Inside each rotor pod of a drone, three leads leave a tube right beside a running belt. This piece keeps them apart. Datum: rotor axis and tube axis; x outward, z up, in mm.

- The leads, 1.8, 1.8 and 1.2 across, come out of the tube at x -48, on its axis, heading outward. They end at a speed controller under the mounting plate, from x -14.6 outward, on the -y side.
- Mounting plate: top at z -9.5, edge at y -12.5 beside the motor; M2 thread at (-44.35, 3.3). The tube's holder ends at x -46.5.
- Motor pulley: 13 across at x -32.2; it may shift 0.4 inward.
- Motor screws: heads 5.7 across and 1.65 high on the plate, the nearest at (-37.9, -5.7); they shift with the pulley.
- The belt's underside is at z -0.75, and the large pulley's at z -1.5.
- The pod's wall is about 19 from the centreline at x -14, and about 14.3 at x -39.
- 200 a year.

The leads have to turn aside straight after the tube and then pass under the belt. So the guard is an upstand followed by a low duct.

The upstand faces the pulley at x -41.3, 2.6 mm from its flange, and rises to z 4.5. The nearest motor screw's head comes closer, to 0.6 mm, and to 0.2 mm with the motor fully inward, so this face can't be thickened. The duct then runs along the plate's edge. It is 5 mm high inside, which takes the three leads stacked (4.8 mm), and 2.2 mm wide. Its roof ends at z -2.7, so the belt passes 1.95 mm above its outer end; the large pulley, 37.7 across, runs 1 mm clear of that end in plan.

The duct is open on the side away from the belt, so the leads can be laid in; the pod's wall stands only 0.7 mm off it at the bend, but about 2 mm at the outer end, so they must lie without slack. The roof is left off where they come down from the tube, and the floor where they drop to the controller.

Walls are 0.9 mm, since they only fend off wires. One M2 screw holds a 1.5 mm foot. The cranked duct is sintered in PA12, which needs no tool.

The model, in FreeCAD:

```python
"""Lead guard. Stands between the tube's mouth and the motor pulley, and takes the leads along the mounting plate's edge in a duct that is open toward the pod's wall."""

import FreeCAD as App
import Part
from FreeCAD import Vector

M2_CLEAR = 2.4
CARRIER_Z = (-12.5, -9.5)
SOCKET_X = (-66, -46.5)
ESC_X = (-14.6, -4.8)
GUARD_WAY = [(-41.3, 4.2), (-41.3, -7), (-37.6, -10.7), (-14, -14)]  # the lead guard's face toward the belt
GUARD_T, GUARD_TOP, GUARD_FOOT, GUARD_SCREW, DUCT_W, DUCT_H = 0.9, 4.5, 1.5, (-44.35, 3.3), 2.2, 5


def slab(x, y, z):
    """A box between three pairs of limits."""
    return Part.makeBox(x[1] - x[0], y[1] - y[0], z[1] - z[0], Vector(x[0], y[0], z[0]))


def beside(corners, gap):
    """A line of corners, moved so far to its right."""
    ways = [(Vector(*b) - Vector(*a)).normalize() for a, b in zip(corners, corners[1:])]
    rights = [Vector(way.y, -way.x, 0) for way in ways]
    return [Vector(*p) + (m + n) * (gap / (1 + m.dot(n))) for p, m, n in zip(corners, rights[:1] + rights, rights + rights[-1:])]


def strip(corners, near, far, z):
    """An upright band beside a line of corners, between two gaps and two heights."""
    outline = beside(corners, far) + beside(corners, near)[::-1]
    face = Part.Face(Part.makePolygon(outline + outline[:1]))
    face.translate(Vector(0, 0, z[0]))
    return face.extrude(Vector(0, 0, z[1] - z[0]))


floor, roof = CARRIER_Z[1], CARRIER_Z[1] + DUCT_H + 2 * GUARD_T
part = strip(GUARD_WAY, 0, GUARD_T + DUCT_W, (floor, roof))
part = part.cut(strip(GUARD_WAY, GUARD_T, GUARD_T + 2 * DUCT_W, (floor + GUARD_T, floor + GUARD_T + DUCT_H)))

# no roof where the leads come down from the tube
way_in = strip(GUARD_WAY, GUARD_T, GUARD_T + 2 * DUCT_W, (floor + GUARD_T, roof + GUARD_T))
bend = GUARD_WAY[2][1]
part = part.cut(way_in.common(slab((-50, 50), (bend, bend + 20), (floor, roof + 2 * GUARD_T))))

# no floor where they drop to the speed controller
way_out = strip(GUARD_WAY, GUARD_T, GUARD_T + 2 * DUCT_W, (floor, floor + GUARD_T))
part = part.cut(way_out.common(slab((ESC_X[0] - 5, ESC_X[0] + 15), (-25, 25), (floor - 1, roof))))

(face, first), (_, last) = GUARD_WAY[:2]
part = part.fuse(slab((face - GUARD_T, face), (last, first), (floor, GUARD_TOP))).removeSplitter()
part = part.fuse(slab((SOCKET_X[1] + 0.1, face - GUARD_T), (-3, GUARD_SCREW[1] + 2.4), (floor, floor + GUARD_FOOT))).removeSplitter()
part = part.cut(Part.makeCylinder(M2_CLEAR / 2, GUARD_FOOT, Vector(*GUARD_SCREW, floor)))

result = part.removeSplitter()
Part.show(result)
```
